A 6.4 kg battery, 190 × 216 × 96 mm, lies loose on a robot's flat base plate. Four identical pieces are to keep it from sliding.

- One stands ahead of it, one on each side, and one behind.
- In front and at the sides, the threads in the base run along the battery's face; the rear pair runs square to it.
- From the battery's face to the threads' centres it is 10 mm in front, 6.5 mm at each side and 9 mm to the nearer thread behind. In front, a foam pad 6 mm thick is squeezed to 4 mm between piece and battery.
- The rear one must come off by hand when the battery is changed.
- The base plate is 10 mm thick, with a pair of M4 threads 27 mm apart for each piece.
- Hard stops and knocks: allow 1 g, so 63 N.
- Forty a year.

Sixty-three newtons is little, so a plain block will do: 45 × 12 mm flat bar in 6061-T6, faced to 32 mm high, with two Ø4.5 holes straight through. One shape serves all four places because both its broad side and its end are flat.

The height needs only to stop sliding. The battery's centre lies about 48 mm up, 16 mm above the block's top; tipping it over the block along its 190 mm length would take 95 / 16, about 6 g.

M4 × 40 screws pass through and leave 8 mm in the plate's thread. Three blocks get socket screws; the rear one gets knurled thumb screws in the same holes. Dowels aren't needed, as half a millimetre of error does no harm here.

The model, in FreeCAD:

```python
"""Battery stop."""

import FreeCAD as App
import Part
from FreeCAD import Vector

CLEAR = {2.5: 2.9, 3: 3.4, 4: 4.5, 5: 5.5, 6: 6.6, 8: 9.0}
SIDES = (-1, 1)
POST_T, POST_W, POST_HOLES = 12, 45, 27
BATTERY_STOP_H = 32

POST_PAIR = [(0, side * POST_HOLES / 2) for side in SIDES]
height = BATTERY_STOP_H
size = 4

bar = Part.makeBox(POST_T, POST_W, height, Vector(-POST_T / 2, -POST_W / 2, 0))
for x, y in POST_PAIR:
    bar = bar.cut(Part.makeCylinder(CLEAR[size] / 2, height + 2, Vector(x, y, -1)))

result = bar
Part.show(result)
```
